- Seats a landing skid, a 20 mm tube, in one end of a cast sleeve.
- The sleeve's bore is 23 and stays as cast, so its size and roundness vary. Outside, the sleeve is 28 across.
- The skid bends in a landing and tilts slightly in its seat. The seat then carries about 490 N.
- At assembly the skid already lies in the sleeve, and its seat is fitted by hand from the skid's end.
- Grit and water should not enter between skid and sleeve.
- The seat may take up to 25 mm of the bore's length and stand out 6 mm from its end.
- Outdoors, in sun and rain. 160 a year.

A rough bore and a tube that tilts both ask for something soft between them. This is a plain ring of EPDM, which stands sun and rain, moulded in a simple two-part tool.

It is 22.9 outside and 20.2 inside, so a wall of 1.35 takes up what the casting varies. It goes 20 deep. 490 N over 20 x 20 mm is about 1.2 MPa, which the rubber bears while still letting the skid tilt.

A collar, 29 across and 4 thick, stops it at the sleeve's end and covers the joint between bush and sleeve against grit. Round the skid, a bore of 20.2 right through would leave a gap of 0.1 all round the 20 mm tube, where water and fine grit get in. So the bore narrows to 19.4 within the collar, and the collar grips the skid by 0.3 on the radius, which is more than the 0.1 that the skid can shift; the 20 mm behind it stay at 20.2. A cone 1 long between the two leads the skid's end into the collar. The collar's outer edge is bevelled by 1 mm. The inner end tapers by 0.3 on the radius, outside and in the bore, to help the bush along the skid and into the sleeve. It is bonded there, so that the tilting skid does not work it out.

CAD program (build123d, mm):

```python
"""Skid bush."""

from build123d import *

GLUE = 0.1
BOND = 0.2
SKID_D = 20
SKID_GRIP_D, SKID_GRIP_LEAD = 19.4, 1  # within the collar the bore grips the skid, against water and grit; a cone leads the skid in
TEE_BORE, SKID_BUSH_LENGTH, SKID_COLLAR_D, SKID_COLLAR_T = 23, 20, 29, 4  # the bore stays as cast, and the skid lies in a short rubber bush at each end of it


def outline(points, plane=Plane.XY, radius=0):
    with BuildSketch(plane) as sketch:
        with BuildLine():
            Polyline(*points, close=True)
        make_face()
        if radius:
            fillet(sketch.vertices(), radius)
    return sketch.sketch


def spun(outside, inside):
    """The half section of a turned piece about z."""
    return outline([(r, z) for z, r in outside + inside[::-1]], Plane.XZ)


r, bore = (TEE_BORE - GLUE) / 2, (SKID_D + BOND) / 2
outside = [(-SKID_BUSH_LENGTH, r - 0.3), (1 - SKID_BUSH_LENGTH, r), (0, r), (0, SKID_COLLAR_D / 2), (SKID_COLLAR_T - 1, SKID_COLLAR_D / 2), (SKID_COLLAR_T, SKID_COLLAR_D / 2 - 1)]
with BuildPart() as bush:
    revolve(spun(outside, [(-SKID_BUSH_LENGTH, bore + 0.3), (1 - SKID_BUSH_LENGTH, bore), (0, bore), (SKID_GRIP_LEAD, SKID_GRIP_D / 2), (SKID_COLLAR_T, SKID_GRIP_D / 2)]), Axis.Z)

result = bush.part
```
